Power, USB and RS232 enter a microplate stacker through its rear panel, which also holds the rocker switch (body 19 x 12.7 mm) and must keep spills and 70% ethanol out of the sockets. With x from the centreline, y from the housing's front face and z from the bench, it stands on the base at z 14, behind a bulkhead that ends at y 270, with fixing points at x ±50, y 277, and meets the spine's end at y 328.5, z 112, x -29 and -11. The housing's inner faces are at x ±78.5 and turn in by 30° from y 312, to x ±68 at y 330; its flanks end at y 288 below z 71, and a cover begins at z 118, its lower edge rising to z 119.1 over the panel's rear end. A belt motor hangs inside from x 6 to 34 and y 300 to 328, down to z 81, and the USB socket, with a body of 14 x 13 mm and M2.5 screws 21 mm apart, stands 14 mm into the machine; the power jack has an M8 barrel; 500 panels a year.

Sockets that face down are out of the way of liquid that runs over the back, so I step the panel. A foot lies on the base, a wall rises at y 288, a soffit at z 71 reaches back to y 330, and a tail closes the end up to the cover. Plugs go in from below, with 71 mm above the bench for them and their cables. Under a plain soffit, ethanol could cling round the bend at y 330 and creep the 15 mm to the USB opening. So a 3 x 3 mm EPDM strip is glued across the soffit's underside at y 322, from edge to edge and after coating, and the liquid drips off there, behind the sockets.

Three bends in 1.5 mm 5052-H32 sheet give this shape, with all openings cut by laser while it is flat. Powder coating follows. At 0.06 to 0.1 mm a face it takes 0.12 to 0.2 mm of an opening's play, so 0.2 mm could vanish altogether. I give the switch, USB and jack openings 0.35 mm, of which at least 0.15 mm stays: they are cut to 19.35 x 13.05 mm, 14.35 x 13.35 mm and 8.35 mm in diameter. The D-sub's two post holes, for 2.84 mm threads, would keep as little as 0.06 mm if cut to 3.1 mm; at 3.25 mm they keep at least 0.21 mm.

The belt motor decides where the sockets sit. The USB socket reaches z 85 and the motor hangs down to z 81, so they cannot overlap. The power jack goes to x 56, USB to x -20 and the D-sub to x -50. The switch has its opening in the wall, at z 28.

The panel clears the housing by 0.3 mm a side and narrows to 135 mm at the tail; where the soffit narrows, the gap opens to 2.3 mm at y 326. Its top edge stops 2.6 mm below the cover. Unless something laps this gap, liquid that clings under the cover's rear edge can run in and down to the backs of the power jack and the D-sub. I ask the cover's designer for a 10 x 1 mm EPDM strip, glued along the cover's rear face over the tail's full width and hanging 4 mm below the cover's edge to z 115.1, so that it laps the tail by 1.4 mm and drips outside.

The part in build123d (millimetres):

```python
"""Rear panel."""

from math import radians, tan
from build123d import *

NEST_L = 128.4
NEST_YS = (-91, -181)
FOOT_H = 10
HOUSING_X = 80
HOUSING_Y = 288
SHEET = 1.5
SOFFIT_Z = 71
WING_Y = 312
TAIL_Y = 330
WING_ANGLE = 30
COVER_Z = 118
GATE_Z = 155
SWITCH_Z, SOCKET_Y, JACK_X, USB_X, SERIAL_X = 28, 308, 56, -20, -50
USB_HOLES = [(10.5, 0), (-10.5, 0)]
JACK_POSTS = [(12.5, 0), (-12.5, 0)]
FLOOR_Z = 14
PLATE_T = 6
FRONT_Y = 24
REAR_Y = 264
SILL_Z = 94.5
SPINE_Z = 109
POST_T = 8
OUTER_X = HOUSING_X - SHEET
INNER_X, EDGE_X = OUTER_X - PLATE_T, OUTER_X - PLATE_T / 2
TOWER_Y, DECK_Z = FRONT_Y - PLATE_T, SPINE_Z + PLATE_T
BOARD_T = 1.6
BOARD_Z = 240
BOARD_GAP = 5
BOARD_HOLES = [(0, -11), *[(u, v) for u in (-61, 61) for v in (-50, 50)]]
MAGAZINE_YS = (87, 204)
WALL_Y = 47.6
FRAME_X = 77
BOSS_X = 81
STUD_Z = 169
HANDLE_Z = 556
HANDLE_W = 17
SLEEVE = 0.6
BAR_W = 18
BAR_T = 2
BAR_Z = HANDLE_Z - HANDLE_W / 2 - SLEEVE - BAR_W / 2
HEEL_Z = 165.5
DOG_GAP = 0.8
CAM_X = 73
CAM_Z = 151
CAM_D = 7.94
CAM_YS = (35, 275.5)
CAM_FLAG_R = 14
CAM_SPACER = 23
COUPLING_L = 16
COUPLING_HUB = 5
SEAT_BAR_Z = 143
LOCK_FRONT = (92, 77, 164.5)
GUIDE_H = 10
SHAFT_FLAT = 0.5
POST_Y = sum(MAGAZINE_YS) / 2
LIFT_RAIL_Y = POST_Y - POST_T / 2 - MAGAZINE_YS[0]
LIFT_NUT_Z = 44.5
LIFT_BLOCK_Z = 34
FORK_Z = 51
FORK_T = 2
LIFT_FLAG_X = 18
LIFT_HOME = 1
ARM_HOME = 5
BELT_X = 20
BELT_Z = 120
IDLER_Y = -5
DRIVE_Y = 314
CLAMP_Y = 7
CARRIER_BLOCK_Y = 12
FLAG_X = -20
BRIDGE_Z = DECK_Z + GUIDE_H
BRIDGE_T = 6
ARM_SCREW = (-34, -3.5)
ARM_BLOCK_Z = 264
SHELF_Z = 287
ARM_FLAG_X = -44
WRIST_CENTRES = 71.6
WRIST_BELT_Z = 254
WRIST_MOTOR_Z = 260
EAR_X = 40
EAR_Y = -34
WRIST_Y = -171
BEAM_Z, BEAM_TOP, POSTS, POST_H = 237, 249, ((-7, -55), (7, -55), (0, -139)), 38
LINK_Z = 222
BOX_X = 34
BOX_Y = 41
BOX_TOP = 230
BOX_COVER = 2
FINGER_Y = 45
FINGER_HOLES = ((-6, 196), (-6, 186), (16, 186))
BRACKET_X = 8.5
OVAL_Z = 211
WRIST_MOTOR_Y = WRIST_Y + WRIST_CENTRES
UP, DOWN, RIGHT, LEFT, BACK, FORE = (0, 0, 1), (0, 0, -1), (1, 0, 0), (-1, 0, 0), (0, 1, 0), (0, -1, 0)
SIDES = (1, -1)
CUT = Mode.SUBTRACT
UNDER = (Align.CENTER, Align.CENTER, Align.MAX)


def at(x, y, z, out=UP, x_dir=None):
    return Plane((x, y, z), x_dir=x_dir, z_dir=out).location


HERE, HALF_TURN = Location(), Rot(Z=180)
MAGAZINES = [Pos(Y=y) for y in MAGAZINE_YS]
FLANKS = [m * turn for m in MAGAZINES for turn in (HERE, HALF_TURN)]
LIFTS = [MAGAZINES[0], MAGAZINES[1] * HALF_TURN]
GRIPPER = Pos(Y=NEST_YS[0])
JAWS = [GRIPPER, GRIPPER * HALF_TURN]
CAMS = [Pos(CAM_X, 0, CAM_Z), Pos(-CAM_X, 0, CAM_Z) * Rot(Y=180)]
CAM_MOTORS = [c * at(0, REAR_Y + PLATE_T + CAM_SPACER, 0, FORE, LEFT) for c in CAMS]
COUPLINGS = [c * at(0, CAM_YS[1] - COUPLING_HUB, 0, BACK, LEFT) for c in CAMS]
COUPLING_BORES = ((CAM_D, COUPLING_HUB / 2), (4, COUPLING_L - COUPLING_HUB / 2))
PULLEYS = [Pos(BELT_X, DRIVE_Y, BELT_Z), at(0, WRIST_MOTOR_Y, WRIST_BELT_Z, DOWN, RIGHT)]
BOARD = at(0, REAR_Y + PLATE_T + BOARD_GAP, BOARD_Z, BACK, LEFT)
SWITCH = at(0, HOUSING_Y, SWITCH_Z, BACK, RIGHT)
SENSORS = [*[at(-LIFT_FLAG_X, POST_Y - s * POST_T / 2, LIFT_NUT_Z + LIFT_HOME, (0, -s, 0), LEFT) for s in SIDES],
           at(FLAG_X, 316, DECK_Z, UP, LEFT), at(ARM_FLAG_X, TOWER_Y, BEAM_TOP + 12.5 + ARM_HOME, FORE, LEFT)]
PLATE_SENSOR = at(32, TOWER_Y, GATE_Z + 12, FORE, RIGHT)


def square(u, v, across, along=None):
    """The four corners of a hole pattern."""
    return [(u + i * across / 2, v + j * (along or across) / 2) for i in SIDES for j in SIDES]


SCREWS = {
    "sides": ("Cap screw M3x10", [at(s * EDGE_X, y, FOOT_H, DOWN) for s in SIDES for y in (60, 228)]),
    "post": ("Cap screw M3x10", [at(x, POST_Y, FOOT_H, DOWN) for x in (-26, 18)]),
    "front bulkhead": ("Button screw M3x12", [at(s * EDGE_X, TOWER_Y, z, FORE) for s in SIDES for z in (34, 122, 148, 182)]),
    "rear bulkhead": ("Button screw M3x12", [at(s * EDGE_X, REAR_Y + PLATE_T, z, BACK) for s in SIDES for z in (34, 122)]),
    "spine": ("Button screw M3x12", [at(x, POST_Y, DECK_Z) for x in (-13, 20)]),
    "sills": ("Cap screw M3x20", [at(x, 0, SILL_Z, DOWN) for x in (-11, 20)], [Pos(Y=FRONT_Y - 3), Pos(Y=REAR_Y + 3)]),
    "board": ("Button screw M3x12", [BOARD * Pos(u, v, BOARD_T) for u, v in BOARD_HOLES]),
    "panel foot": ("Button screw M3x6", [at(s * 50, 277, FLOOR_Z + SHEET) for s in SIDES]),
    "panel top": ("Black screw M3x8", [at(x, TAIL_Y, SPINE_Z + 3, BACK) for x in (-29, -11)]),
    "usb": ("Button screw M2.5x4", [at(USB_X + x, SOCKET_Y, SOFFIT_Z, DOWN) for x, _ in USB_HOLES]),
    "housing": ("Black screw M3x8", [at(s * HOUSING_X, y, 128, (s, 0, 0)) for s in SIDES for y in (40, 61)]),
    "housing side": ("Black screw M3x8", [at(HOUSING_X, y, 22, RIGHT) for y in (84, 212)]),
    "front cover": ("Tapping screw 4.2x16", [at(s * 75, FRONT_Y, z, BACK) for s in SIDES for z in (200, 345)]),
    "rear cover": ("Tapping screw 4.2x16", [at(s * 73, REAR_Y, z, FORE) for s in SIDES for z in (227, 317)]),
    "lift sensors": ("Button screw M3x5", [s * Pos(10, 0, 1.5) for s in SENSORS[:2]]),
    "carrier sensor": ("Button screw M3x6", [SENSORS[2] * Pos(10, 0, 1.5)]),
    "arm sensor": ("Button screw M3x6", [SENSORS[3] * Pos(10, 0, 1.5)]),
    "plate sensor": ("Button screw M3x12", [PLATE_SENSOR * Pos(s * 5, 2, 7) for s in SIDES]),
    "lift motors": ("Cap screw M3x8", [at(x, y, FOOT_H, DOWN) for m in MAGAZINE_YS for x, y in square(0, m, 31)]),
    "lift rails": ("Cap screw M3x8", [o * at(0, LIFT_RAIL_Y - 3, z + k, FORE) for o, z in zip(LIFTS, (22, 42)) for k in (0, 60)]),
    "lift block": ("Cap screw M3x8", [at(x, LIFT_RAIL_Y - GUIDE_H - 5.5, z, FORE) for x, z in square(0, LIFT_BLOCK_Z, 15, 10)], LIFTS),
    "lift nut": ("Cap screw M3x12", [at(0, s * 8, FORK_Z + FORK_T) for s in SIDES], LIFTS),
    "fork": ("Cap screw M3x8", [at(0, 30, FORK_Z + FORK_T)], LIFTS),
    "carrier guide": ("Cap screw M3x8", [at(0, y, DECK_Z + 3) for y in (-1, 19, 119, 219, 319)]),
    "carrier motor": ("Button screw M2.5x10", [at(x, y, DECK_Z) for x, y in square(BELT_X, DRIVE_Y, 23)]),
    "bridge": ("Countersunk screw M3x8", [at(x, y, BRIDGE_Z + BRIDGE_T - 0.5) for x, y in square(0, CARRIER_BLOCK_Y, 15, 16)]),
    "idler": ("Button screw M3x25", [at(BELT_X, IDLER_Y, BELT_Z + 4.5)]),
    "belt clamp": ("Button screw M3x12", [at(BELT_X + 0.5, CLAMP_Y, BRIDGE_Z + BRIDGE_T)]),
    "rails": ("Button screw M3x25", [at(s * (NEST_L / 2 + SHEET), y, BRIDGE_Z + 3, (s, 0, 0)) for s in SIDES for y in (-5, 6)]),
    "ears": ("Button screw M3x16", [at(s * EAR_X, EAR_Y + 5, BRIDGE_Z + 3, (-s, 0, 0)) for s in SIDES]),
    "strips": ("Button screw M2.5x10", [at(s * (NEST_L / 2 + SHEET), y + k * 27, 125, (s, 0, 0)) for s in SIDES for y in NEST_YS for k in SIDES]),
    "pulley": ("Set screw M3x4", [at(6, 0, 7, RIGHT)], PULLEYS),
    "seat": ("Button screw M3x16", [at(EDGE_X, s * 31, SEAT_BAR_Z) for s in SIDES], FLANKS),
    "cam motor": ("Cap screw M2.5x30", [at(0, s * 14, -1.5, DOWN) for s in SIDES], CAM_MOTORS),
    "cam flag": ("Cap screw steel M3x16", [at(1.5 - CAM_FLAG_R, REAR_Y - 4.5, 0, LEFT)], CAMS),
    **{name: (f"Set screw M3x{length}", [at(d / 2 - SHAFT_FLAT + length, 0, z, RIGHT)], COUPLINGS)
       for name, length, (d, z) in zip(("shaft hub", "motor hub"), (4, 6), COUPLING_BORES)},
    "front blocks": ("Countersunk screw M3x20", [at(s * LOCK_FRONT[0], MAGAZINE_YS[0] + k * 8, 139, (s, 0, 0)) for s in SIDES for k in SIDES]),
    "rear blocks": ("Button screw M3x16", [at(s * INNER_X, y, 129, (-s, 0, 0)) for s in SIDES for y in (205, 250)]),
    "wall": ("Cap screw M3x8", [at(FRAME_X - 3, y, 181, RIGHT) for y in (-36, 0, 36)], FLANKS),
    "stud": ("Cap screw M4x5", [at(BOSS_X, 0, STUD_Z, RIGHT)], FLANKS),
    "dog": ("Set screw M4x8", [at(74.1, s * 17, HEEL_Z + DOG_GAP - 8, DOWN) for s in SIDES], FLANKS),
    "cross bar": ("Pan screw M4x6", [at(s * 61.5, -WALL_Y - BAR_T, BAR_Z, FORE) for s in SIDES], MAGAZINES),
    "arm guide": ("Cap screw M3x8", [at(0, TOWER_Y - 3, z, FORE) for z in (170, 230, 290)]),
    "arm block": ("Cap screw M3x16", [at(x, TOWER_Y - GUIDE_H - 13.5, z, FORE) for x, z in square(0, ARM_BLOCK_Z, 15, 16)]),
    "arm nut": ("Cap screw M3x16", [at(ARM_SCREW[0] + s * 8, ARM_SCREW[1], BEAM_TOP + 12.5) for s in SIDES]),
    "arm motor": ("Countersunk screw M3x12", [at(x, y, SHELF_Z, DOWN) for x, y in square(*ARM_SCREW, 31)]),
    "shelf": ("Button screw M3x12", [at(ARM_SCREW[0] + s * 9, FRONT_Y, SHELF_Z + POST_T / 2, BACK) for s in SIDES]),
    "beam": ("Cap screw M4x16", [at(0, y, BEAM_Z + 4.5, DOWN) for y in (-9, 2)]),
    "wrist motor": ("Cap screw M2.5x20", [at(x, y, WRIST_MOTOR_Z - 16.5, DOWN) for x, y in square(0, WRIST_MOTOR_Y, 23)]),
    "wrist pulley": ("Set screw M3x4", [at(0, WRIST_Y + 9.5, WRIST_BELT_Z + 7, BACK)]),
    "arm cover": ("Cap screw M3x8", [at(x, y, BEAM_TOP + POST_H + 2) for x, y in POSTS]),
    "link": ("Button screw M3x35", [at(s * 9, 11 - BOX_Y, LINK_Z, BACK) for s in SIDES], [GRIPPER]),
    "box covers": ("Black screw M3x8", [at(s * (BOX_X + BOX_COVER), k * 35, LINK_Z, (s, 0, 0)) for s in SIDES for k in SIDES], [GRIPPER]),
    "bracket": ("Button screw M2.5x8", [at(-28, s * 24, BOX_TOP) for s in SIDES], [GRIPPER]),
    "grip motor": ("Button screw M2.5x4", [at(BRACKET_X + 1.5, s * 14, OVAL_Z, RIGHT) for s in SIDES], [GRIPPER]),
    "grip cam": ("Set screw M3x3", [at(0, 0, OVAL_Z + 4.5)], [GRIPPER]),
    "finger": ("Cap screw M3x8", [at(x, -FINGER_Y - SHEET, z, FORE) for x, z in FINGER_HOLES], JAWS),
}
CLEARANCE = {2: 2.4, 2.5: 2.9, 3: 3.4, 4: 4.5, 4.2: 4.5}


def screw_size(kind):
    return [float(n) for n in kind.split()[-1].lstrip("M").split("x")]


def seats(group, origin=HERE):
    """Where the heads of a group of screws bear, as seen from an origin."""
    _, places, origins = (*SCREWS[group], [HERE])[:3]
    return [origin.inverse() * o * p for o in origins for p in places]


def bore(places, d, depth):
    with Locations(*places):
        Cylinder(d / 2, depth, align=UNDER, mode=CUT)


def clear(*groups, origin=HERE, sunk=0, play=0):
    """Clearance holes for groups of screws, counterbored if sunk."""
    for group in groups:
        kind = SCREWS[group][0]
        d, length = screw_size(kind)
        bore(seats(group, origin), CLEARANCE[d] + play, length)
        with Locations(*[seat * Pos(Z=sunk) for seat in seats(group, origin)]):
            if kind.startswith("Countersunk"):
                Cone(0, 3.4 + sunk, 3.4 + sunk, align=UNDER, mode=CUT)
            elif sunk:
                Cylinder(d + play / 2, sunk, align=UNDER, mode=CUT)


def level(z):
    return Plane.XY.offset(z)


def outline(*corners, mode=Mode.ADD):
    """A polygon in the open sketch; a corner's third number is its radius."""
    face = Face(Wire.make_polygon([c[:2] for c in corners]))
    for u, v, r in (c for c in corners if len(c) == 3):
        face = face.fillet_2d(r, [face.vertices().sort_by_distance((u, v, 0))[0]])
    add(face, mode=mode)


def both_halves(*half):
    return [*half, *[(-c[0], *c[1:]) for c in reversed(half)]]


def bent(t, *line):
    """The section of a sheet along its middle line, with inside radii of one thickness."""
    ways = [(Vector(b) - Vector(a)).normalized() for a, b in zip(line, line[1:])]
    edges = {1: [], -1: []}
    for point, a, b in zip(line, ways[:1] + ways, ways + ways[-1:]):
        mitre, turn = Vector(UP).cross(a + b) * (t / 2 / (1 + a.dot(b))), a.cross(b).Z
        for s in SIDES:
            radius = [t if s * turn > 0 else 2 * t] if abs(turn) > 0.01 else []
            edges[s].append((*tuple(Vector(point) + mitre * s)[:2], *radius))
    outline(*edges[-1], *reversed(edges[1]))


def wing_x(y):
    """The middle of the housing's sheet, where it turns in behind the overhang."""
    return HOUSING_X - SHEET / 2 - (y - WING_Y) * tan(radians(WING_ANGLE))


mid = SHEET / 2
with BuildPart() as p:
    with BuildSketch(Plane.YZ):
        bent(SHEET, (REAR_Y + 7, FLOOR_Z + mid), (HOUSING_Y - mid, FLOOR_Z + mid), (HOUSING_Y - mid, SOFFIT_Z + mid),
             (TAIL_Y - mid, SOFFIT_Z + mid), (TAIL_Y - mid, COVER_Z - 1.5))  # a drip strip is glued under the soffit
    extrude(amount=OUTER_X - 0.3, both=True)
    with BuildSketch():
        narrow = wing_x(TAIL_Y) - 1.2
        outline(*both_halves((OUTER_X, REAR_Y), (OUTER_X, WING_Y - 3), (narrow, TAIL_Y - 4), (narrow, TAIL_Y)))
    extrude(amount=COVER_Z, mode=Mode.INTERSECT)
    with BuildSketch(level(SOFFIT_Z)):  # openings leave room for powder coating, as does the switch's
        with Locations((JACK_X, SOCKET_Y)):
            Circle(4.175)
        with Locations((USB_X, SOCKET_Y)):
            Rectangle(14.35, 13.35)  # USB-B panel socket
        with Locations((SERIAL_X, SOCKET_Y)):
            outline(*both_halves((8.6, -5.7, 3), (10.6, 5.7, 3)))  # D-sub 9, mounted from behind
            with Locations(*JACK_POSTS):
                Circle(1.625)
    extrude(amount=SHEET, mode=CUT)
    with Locations(SWITCH):
        Box(19.35, 13.05, 2 * SHEET, mode=CUT)
    clear("panel foot", "panel top", "usb")

result = p.part
```
